Between the side walls of a rover's electronics box, 452.2 mm apart, one piece must close the step from a 38.1 mm cross tube up to the lid and carry the emergency stop button where a hand finds it. From the tube's axis, the low shelf's top is 8 mm up and carries two 22 mm wide guides, each held by an M5 screw 54 mm behind the axis and 107 mm either side of centre; the lid's underside is 58.1 mm up and its front edge 104 mm behind. An 11 mm arm cable rises 198 mm left of centre and 44 mm behind the axis, the button needs a 22.3 mm hole and may be struck with 150 N, and one piece a year is made for dry, dusty ground.

Shelf, slope and lid rest come from one 1.9 mm sheet of 5052-H32, cut by laser and folded twice. There is no seam across the box to weld.

The slope stands at 50° and is about 65 mm long, so the button faces up and forward. A 150 N blow at mid-slope bends a strip about 60 mm wide: 150 × 65 / 4 = 2,440 Nmm. With the hole taken out that is roughly 107 MPa, well below this alloy's yield.

Seven triangular windows lighten the slope and stop short of the button. Above the slope, a 15 mm ledge supports the lid's front edge.

The shelf's front edge ends 18.1 mm from the tube's axis, which closes the gap against the tube's flank. Four 62 × 22 mm openings are cut in the shelf, and the cable rises through the one furthest left. Two 6.4 mm holes between them take M5 clinch nuts for the guides.

CAD program (CadQuery, mm):

```python
"""Hood. x runs to the left, y to the rear and z up; the cross tube's axis lies along x at y = -44, z = 437."""

from math import cos, radians, sin, tan
import cadquery as cq

SHEET = 1.9
BEND_R = 2
CLINCH = {3: (4.2, 6.3, 1.5), 4: (5.4, 7.9, 2), 5: (6.4, 8.7, 2)}  # shank, body, height
PIVOT = (-44, 437)
GUIDE_X = 107
GUIDE_SCREWS = (-108, 10)
SHELF = 445
ROOF = 497
BODY_HALF = 228
HOOD_Y = 19
HOOD_SLOPE = 50
HOOD_L = (ROOF - SHEET - SHELF) / sin(radians(HOOD_SLOPE))
HOOD_TOP_Y = HOOD_Y + HOOD_L * cos(radians(HOOD_SLOPE))
TRUSS_PITCH, TRUSS_WEB, STOP_X, STOP_HOLE = 107, 9, 163, 22.3  # IEC 60947-5-1 panel hole


def window(plane, corners, reach, web=TRUSS_WEB, r=2.5):
    """A cutter for a truss window with round corners, half a web inside its field."""
    return (
        cq.Workplane(plane)
        .polyline(corners).close()
        .offset2D(-web / 2 - r, "intersection")
        .offset2D(r)
        .extrude(reach, both=True)
    )


def truss(x0, x1, low, high, fields):
    """Triangular fields, point up and point down in turn, with a half one at each end."""
    nodes = [(x0 + (x1 - x0) * k / fields, high if k % 2 else low) for k in range(fields + 1)]
    nodes = [(x0, high), *nodes, (x1, low if fields % 2 else high)]
    return [nodes[k:k + 3] for k in range(fields + 1)]


def bends(*corners):
    """Selects the long edges through the given (y, z) corners of the section."""
    first, second = [cq.selectors.NearestToPointSelector((0, y, z)) for y, z in corners]
    return first + second


# the sheet's two sides turn this far before and after the corners of its middle line
SHIFT = SHEET / 2 * tan(radians(HOOD_SLOPE / 2))
HOOD_FACE = cq.Plane(
    origin=(0, HOOD_Y - SHIFT, SHELF),
    xDir=(1, 0, 0),
    normal=(0, -sin(radians(HOOD_SLOPE)), cos(radians(HOOD_SLOPE))),
)

front, rear = PIVOT[0] + 18.1, HOOD_TOP_Y + 15
upper = [(front, SHELF), (HOOD_Y - SHIFT, SHELF), (HOOD_TOP_Y - SHIFT, ROOF - SHEET), (rear, ROOF - SHEET)]
lower = [
    (front, SHELF - SHEET),
    (HOOD_Y + SHIFT, SHELF - SHEET),
    (HOOD_TOP_Y + SHIFT, ROOF - 2 * SHEET),
    (rear, ROOF - 2 * SHEET),
]

hood = (
    cq.Workplane("YZ")
    .polyline(upper + lower[::-1]).close()
    .extrude(BODY_HALF - SHEET, both=True)
    .edges(bends(upper[1], lower[2])).fillet(BEND_R)
    .edges(bends(lower[1], upper[2])).fillet(BEND_R + SHEET)
)

for corners in truss(-2 * TRUSS_PITCH, 2 * TRUSS_PITCH, 15, 58, 8)[:7]:
    hood = hood.cut(window(HOOD_FACE, corners, 3))

hood = hood.copyWorkplane(cq.Workplane(HOOD_FACE)).pushPoints([(STOP_X, 36)]).hole(STOP_HOLE)

openings = (
    cq.Workplane("XY", origin=(0, 0, SHELF))
    .pushPoints([(x, -2) for x in (-175, -50, 50, 175)])
    .rect(62, 22)
    .extrude(-SHEET)
    .edges("|Z").fillet(3)
)
hood = hood.cut(openings)

hood = (
    hood.copyWorkplane(cq.Workplane("XY", origin=(0, 0, SHELF)))
    .pushPoints([(side * GUIDE_X, GUIDE_SCREWS[1]) for side in (-1, 1)])
    .hole(CLINCH[5][0])
)

result = hood
```
